An idler gear in a robot's wrist turns on a ball bearing beside the wrist's aluminium cheek. Something has to carry that bearing.

Measured from the cheek's face:

- the cheek has a reamed 16 mm seat, 6 mm deep, with an M8 thread through its floor;
- the bearing is 17 × 40 × 12 mm and lies from 16 to 28 mm out;
- the gear reaches inward to 14 mm, and its lip beside the bearing has a 35 mm bore;
- an M8 screw and a 22 mm washer go in from the outside, and must clamp the bearing's inner ring.

The gear's two meshes load the bearing with up to 1,070 N across the axis. The place must hold within a few hundredths, as it sets the mesh. 800 a year are needed, for a greased, closed room.

A hollow stud with the screw through it does the whole job: one screw clamps washer, bearing and stud to the cheek. It's turned from 42CrMo4 bar in a collet.

The spigot is 15.98 mm and 5 mm long, so it centres in the seat and doesn't touch the floor. A Ø26 flange, 12 mm long, sits on the cheek and spreads the clamping force over the aluminium. It also resists tipping, since the load acts 22 mm out. There the bending is 1,070 N × 22 mm = 24 N m, or 14 MPa in the hollow flange.

The next step is Ø22. It passes inside the gear's 35 mm lip and ends at 16 mm as the inner ring's shoulder. The journal is 17.01 mm, a light press for the ring. It stops at 27.7 mm, 0.3 mm short of the bearing's outer face, so the washer presses on the ring first. The bore clears an M8 screw at 9 mm.

The part in OpenSCAD (millimetres):

```openscad
// Idler stud.

$fn = 96;

FIT = 0.04;  // clearance of spigots and pins
SHAFT_FIT = 0.02;
CLEAR_8 = 9;
STUD_SEAT_D = 16;
IDLER_BEARING_BORE = 17;

chamfer = 0.5;

// radii
spigot_r = (STUD_SEAT_D - FIT / 2) / 2;
flange_r = 26 / 2;
shoulder_r = 22 / 2;
journal_r = (IDLER_BEARING_BORE + SHAFT_FIT / 2) / 2;
bore_r = CLEAR_8 / 2;

// z where each step ends
start = -5;
spigot_end = 0;
flange_end = 12;
shoulder_end = 16;
journal_end = 27.7;

module idler_stud() {
    rotate_extrude()
        polygon([
            // outside
            [spigot_r - chamfer, start],
            [spigot_r, start + chamfer],
            [spigot_r, spigot_end],
            [flange_r - chamfer, spigot_end],
            [flange_r, spigot_end + chamfer],
            [flange_r, flange_end - chamfer],
            [flange_r - chamfer, flange_end],
            [shoulder_r, flange_end],
            [shoulder_r, shoulder_end - chamfer],
            [shoulder_r - chamfer, shoulder_end],
            [journal_r, shoulder_end],
            [journal_r, journal_end - chamfer],
            [journal_r - chamfer, journal_end],
            // inside
            [bore_r + chamfer, journal_end],
            [bore_r, journal_end - chamfer],
            [bore_r, start + chamfer],
            [bore_r + chamfer, start]
        ]);
}

idler_stud();
```
